- Carries a gearmotor beside a ball screw slide and lets its belt be tensioned.
- Datum: y 0 on the slide's end plate, y outward; x from the screw's axis; z up from the slide's underside.
- End plate: 95 wide; M5 threads at x ±25, z 8 and 42.
- Bearing housing at x 0, z 24: 31 across four flats, shifts 0.25, stands out to y 10.
- Gearmotor at x 73.5, z 24, body toward −y: 39 round, pilot 22 × 2, four M3 on a 24 square, shaft 26 long. It must move 1 each way in x.
- Its pulley reaches y 27; the belt pulls 30 N at y 22.5. The motor weighs 0.45 kg and is 104 long.
- A sheet cover fits round the plate, inside x −40 to 98, z 2 to 49. Its M3 screws enter at y 4: from above at x −11 and 69, and from the end x 98 at z 24.
- 400 a year.

One flat plate of 6061, 8 mm thick, joins motor and slide. The thickness puts the cover's M3 threads in the middle of its edges.

A 32.2 mm square window clears the bearing housing by 0.6 mm, so the housing can still be shifted. Round the motor, the pilot hole and four screw holes are slots that give 1 mm each way for the belt.

The gearhead's face sits in a recess 1.5 mm deep. Without it the 26 mm shaft would end at y 26, inside the pulley; with it the shaft reaches 27.5 and passes right through. The recess has the same slotted shape, 39.4 wide, so the motor can slide.

The plate touches the cover above and at the motor end, where the screws pull, and leaves 0.6 mm on the other two sides for the folded sheet's tolerance. Window, slots and outline are milled in one set-up, the recess in a second.

The part in CadQuery (millimetres):

```python
"""Motor plate. Its window clears the bearing housing; the motor slides in slots to tension the belt."""

import cadquery as cq

AXIS_Z = 24  # screw and motor axes
PLATE_SCREW_X, PLATE_SCREW_Z = 25, (8, 42)  # M5 for the motor plate
FLANGE_FLATS = 31
BELT_PITCH = 3
BELT_TEETH = 69
PULLEY_TEETH = 20
MOTOR_X = (BELT_TEETH - PULLEY_TEETH) * BELT_PITCH / 2
GEARHEAD_D = 39
MOTOR_PILOT_D = 22
MOTOR_HOLES = 24
COVER_X = (-41, 99)
COVER_Z = (1, 50)
SHEET_T = 1
COVER_SCREW_PITCH = 80
COVER_THREAD = 6
COVER_PLAY = 0.6  # the cover lies on the plate where its screws are, and has this room on the other two sides
PLATE_T, PLATE_CORNER = 8, 2
WINDOW_PLAY, WINDOW_R = 0.6, 3.5  # round the bearing housing
PILOT_PLAY, TENSION = 0.2, 1  # round the motor's pilot, which slides this far each way
RECESS_PLAY, RECESS_DEPTH = 0.4, 1.5  # the gearhead's face is let into the plate, toward the belt
PITCH = {2.3: 0.4, 2.5: 0.45, 3: 0.5, 4: 0.7, 5: 0.8, 6: 1}
CORE = {2.5: 2.05, 3: 2.5, 4: 3.3, 5: 4.2, 6: 5}
CLEAR = {2.3: 2.4, 2.5: 2.9, 3: 3.4, 4: 4.5, 5: 5.5, 6: 6.6}
RUN_OUT = 3
POINT = 0.3
EDGE = 0.3
PLATE_X = (COVER_X[0] + SHEET_T + COVER_PLAY, COVER_X[1] - SHEET_T)
PLATE_Z = (COVER_Z[0] + SHEET_T + COVER_PLAY, COVER_Z[1] - SHEET_T)


def four(across, along, u=0, v=0):
    """The corners of a rectangular hole pattern about (u, v)."""
    return [(u + i * across / 2, v + j * along / 2) for i, j in ((-1, -1), (1, -1), (1, 1), (-1, 1))]


PLATE_POINTS = [(side * PLATE_SCREW_X, z) for side in (-1, 1) for z in PLATE_SCREW_Z]
MOTOR_POINTS = four(MOTOR_HOLES, MOTOR_HOLES, MOTOR_X, AXIS_Z)
COVER_SCREW_XS = [(sum(COVER_X) + side * COVER_SCREW_PITCH) / 2 for side in (-1, 1)]


def section(y):
    """The workplane across the slide at y: its coordinates are x and z, and it faces -y, toward the motor's body."""
    return cq.Workplane("XZ", origin=(0, y, 0))


def stepped_hole(*corners):
    """A hole down from the origin, through (diameter, depth) corners."""
    outline = [(0, 0), *((d / 2, -depth) for d, depth in corners)]
    if corners[-1][0]:
        outline.append((0, -corners[-1][1]))
    return cq.Workplane("XZ").polyline(outline).close().revolve(360, (0, 0, 0), (0, 1, 0))


def tapped_hole(d, depth, through=False):
    """A metric tapped hole with a chamfered mouth; the core of a blind one is drilled deeper."""
    drilled = depth + RUN_OUT * PITCH[d]
    core = [] if through else [(CORE[d], depth), (CORE[d], drilled), (0, drilled + POINT * CORE[d])]
    return stepped_hole((d + 2 * EDGE, 0), (d, EDGE), (d, depth), *core)


def slots(y, points, d, depth):
    """Slots for a diameter d that slides to tension the belt, cut from y toward the motor's body."""
    return section(y).pushPoints(points).slot2D(2 * TENSION + d, d).extrude(depth)


window = (
    section(PLATE_T)
    .center(0, AXIS_Z)
    .rect(FLANGE_FLATS + 2 * WINDOW_PLAY, FLANGE_FLATS + 2 * WINDOW_PLAY)
    .extrude(PLATE_T)
    .edges("|Y")
    .fillet(WINDOW_R)
)
plate = (
    section(PLATE_T)
    .center(sum(PLATE_X) / 2, sum(PLATE_Z) / 2)
    .rect(PLATE_X[1] - PLATE_X[0], PLATE_Z[1] - PLATE_Z[0])
    .extrude(PLATE_T)
    .edges("|Y")
    .chamfer(PLATE_CORNER)
    .cut(window)
    .cut(slots(PLATE_T, [(MOTOR_X, AXIS_Z)], MOTOR_PILOT_D + PILOT_PLAY, PLATE_T))
    .cut(slots(RECESS_DEPTH, [(MOTOR_X, AXIS_Z)], GEARHEAD_D + RECESS_PLAY, RECESS_DEPTH))
)

seat = plate.faces("|Y").faces(">Y[1]").val()
rims = plate.faces("<Y or >Y").edges().vals() + seat.innerWires()[0].Edges()
plate = plate.newObject(rims).chamfer(EDGE)

plate = plate.cut(slots(PLATE_T, MOTOR_POINTS, CLEAR[3], PLATE_T))
plate = plate.cut(section(PLATE_T).pushPoints(PLATE_POINTS).circle(CLEAR[5] / 2).extrude(PLATE_T))

plate = (
    plate.cut(
        tapped_hole(3, PLATE_Z[1] - AXIS_Z - FLANGE_FLATS / 2 - WINDOW_PLAY, through=True)
        .translate((COVER_SCREW_XS[0], PLATE_T / 2, PLATE_Z[1]))
    )
    .cut(tapped_hole(3, COVER_THREAD).translate((COVER_SCREW_XS[1], PLATE_T / 2, PLATE_Z[1])))
    .cut(
        tapped_hole(3, COVER_THREAD)
        .rotate((0, 0, 0), (0, 1, 0), 90)
        .translate((PLATE_X[1], PLATE_T / 2, AXIS_Z))
    )
)

result = plate
```
